This small part holds a resolver's rotor on the end of a motor shaft.

- Rotor: 9.52 mm bore, 20 mm outside, 20 g; its rear face stands 0.65 mm beyond the shaft's end
- Shaft end: 9.5 mm across, with a central M4 thread
- A countersunk M4 screw, head 8.96 mm across, pulls the part against the rotor's face
- Free room behind the rotor: 5.3 mm, screw head included
- The resolver's windings are close by, and their field must not be disturbed
- 4,500 rpm in both directions, about 120 °C
- 3,000 a year

A plain disc is enough: it bridges the gap over the shaft's end and presses on the rotor alone. At 14 mm across it overlaps the 9.52 mm bore by about 2.2 mm all round and stays well inside the rotor's outside.

It is turned from 303 stainless bar, which is non-magnetic and leaves the resolver's field alone. Ordinary steel would offer that field a path.

The thickness follows from the screw. Its 90° countersink is 2.2 mm deep, so a 3 mm disc keeps 0.8 mm of plain 4.5 mm hole below the cone. The head ends flush, which leaves 2.3 mm of the free room. The cone also centres the disc on the screw, so it needs no pilot. Both outer edges are chamfered 0.3 mm.

CAD program (CadQuery, mm):

```python
"""Resolver clamp."""

import cadquery as cq

SPACER_D = 14
CLAMP_T, CLAMP_HOLE_D, CLAMP_SINK_D = 3, 4.5, 8.96  # disc for a countersunk M4

r, hole_r, sink_r = SPACER_D / 2, CLAMP_HOLE_D / 2, CLAMP_SINK_D / 2
clamp = (
    cq.Workplane("XZ")
    .polyline([
        (sink_r, 0),
        (r - 0.3, 0),
        (r, 0.3),
        (r, CLAMP_T - 0.3),
        (r - 0.3, CLAMP_T),
        (hole_r, CLAMP_T),
        (hole_r, sink_r - hole_r),
    ])
    .close()
    .revolve(360, (0, 0, 0), (0, 1, 0))
)

result = clamp
```
